A 4.9 kg battery is lowered by hand into its bay in a small aircraft, often in poor light, and has to meet a connector at the bottom. Four identical guides, two on each side wall, lead it down and hold it sideways. That makes 240 a year.

Measure heights from the wall's lower edge.
- The wall is flat plywood, 91 mm high. The guide is fixed to its inner face.
- The battery's side is 11 mm from the wall. Its bottom ends up 22 mm below the datum, its top 109 mm above. It needs about 1 mm of play on each side.
- A 4 mm cable runs along the wall at heights between 8 and 21 mm, and a 1.1 mm cable at about 47 mm. Both must stay between wall and battery without being pinched.
- Between the two guides of each wall, a pin's head stands 5 mm out from the inner face, its middle at 97 mm.

Sideways, take 4 g shared by the two guides of one wall, so about 100 N on each.

A flat shape is enough here: standing square to the wall, a plate's edge can do the guiding. It is laser-cut from 4 mm birch plywood and bonded on edge, the same material as the wall, so one glue suits both.

The plate is 72 mm high and reaches 9.9 mm from the wall, which leaves the battery its 1 mm of play. Over the top 14 mm the edge slopes back until only 1.5 mm is left. A battery that comes down up to 6 mm to one side is still led in; further out it lands on the pin's head before it reaches the guides.

Two notches in the wall side, 7 mm deep, let the cables pass behind the guiding edge. The lower one is 24 mm high for the thick cable, the upper one 16 mm. They leave a strip 2.9 mm wide. With 100 N spread over the 58 mm of straight edge, the strip across the longer notch sees about 22 MPa in bending, which birch plywood bears.

The model, in CadQuery:

```python
"""Battery guide. Its y points up from 58 mm above the wall's lower edge, and its glued edge lies at x = 0."""

import cadquery as cq

GLUE = 0.1
PLY, FRAME = 3, 4
WALL_X = 53.5
WALL_FOOT = -58
BATTERY = (82, 216, 131)
GUIDE_PLAY = 1
GUIDE_TOP = 14


def slots(body, *slots_):
    for x, y, width, height in slots_:
        body = body.cut(cq.Workplane("XY").box(width, height, 2 * FRAME).translate((x, y, 0)))
    return body


reach = WALL_X - PLY / 2 - GLUE - BATTERY[0] / 2 - GUIDE_PLAY
guide = (
    cq.Workplane("XY")
    .polyline([(0, WALL_FOOT), (0, GUIDE_TOP), (-1.5, GUIDE_TOP), (-reach, GUIDE_TOP - 14), (-reach, WALL_FOOT)])
    .close()
    .extrude(FRAME / 2, both=True)
)
guide = slots(guide, (0, -13, 14, 16), (0, -43, 14, 24))

result = guide
```
